This arm carries a stereo microscope in front of a post and slides to set its reach. The view must stay still at 20 times magnification.

Take the arm's front end as zero. It enters 14 mm into a knuckle with a 25.1 mm bore, where an M5 screw presses on it from above at 8 mm. The microscope loads the knuckle's pivot, 23 mm in front of zero, with 25 N and 3 N m.

The arm slides through two plain bushes of 25 mm bore, whose outer faces are 25 mm before and behind the post's axis. That axis must be able to stand anywhere from 64 to 254 mm. An M8 hand screw comes in there from the right, seen from the arm's front end. The arm must not roll, nor slide out of either bush. 60 a year.

Stillness asks for stiffness, so I take steel and the full 25 mm of the bushes. A 15 mm bore takes away 36% of the weight and only 13% of the stiffness. At full reach the load hangs 254 − 25 + 23 = 252 mm in front of the bush. The pivot sinks about 0.07 mm, and the stress is 9,300 / 1,335 = 7 MPa.

The arm is 281 mm long. At full reach the rear bush ends at 279 mm, so it stays filled.

A keyway, 8.2 mm wide and 2.5 mm deep, runs along one side. The hand screw's tip rides in it, which stops the arm rolling and ends its travel after 190 mm. It lies at mid-height, where vertical bending stresses it least, and leaves 2.5 mm of wall. A flat 0.8 mm deep at 8 mm seats the knuckle's screw.

It is precision C45 tube, ground, faced to length and milled, then chromed to 25 h9 for the sliding bushes. Unground, the tube may be 0.08 mm too thick and jam in them.

The part in CadQuery (millimetres):

```python
"""Boom: the arm, stood on end. z runs back from its front end, y is up in use, and the hand screw comes from -x."""

import cadquery as cq

BAR_EDGE = 1
POST_X = 533
BOOM_D = 25
BOOM_X = (349, 630)
BOOM_LENGTH, BOOM_BORE = BOOM_X[1] - BOOM_X[0], 15
REACH = (-70, 120)
BOOM_KEYWAY = (8.2, 2.5)
FLAT_DEPTH = 0.8

FLAT_LENGTH, FLAT_MIDDLE = 7, 8
KEYWAY_RUN, KEYWAY_MIDDLE = REACH[1] - REACH[0] - 0.2, POST_X - BOOM_X[0] - sum(REACH) / 2

(width, depth), r = BOOM_KEYWAY, BOOM_D / 2

boom = (
    cq.Workplane("XY")
    .circle(r)
    .extrude(BOOM_LENGTH)
    .faces("|Z")
    .edges()
    .chamfer(BAR_EDGE)
    .cut(cq.Workplane("XY").circle(BOOM_BORE / 2).extrude(BOOM_LENGTH))
)

# The hand screw's tip runs in the keyway, which keeps the boom from rolling and ends its travel.
keyway = (
    cq.Workplane("YZ", origin=(depth - r, 0, KEYWAY_MIDDLE))
    .slot2D(KEYWAY_RUN + width, width, 90)
    .extrude(-r)
)
knuckle_flat = cq.Workplane("XY", origin=(0, r, FLAT_MIDDLE)).box(BOOM_D, 2 * FLAT_DEPTH, FLAT_LENGTH)

result = boom.cut(keyway).cut(knuckle_flat)
```
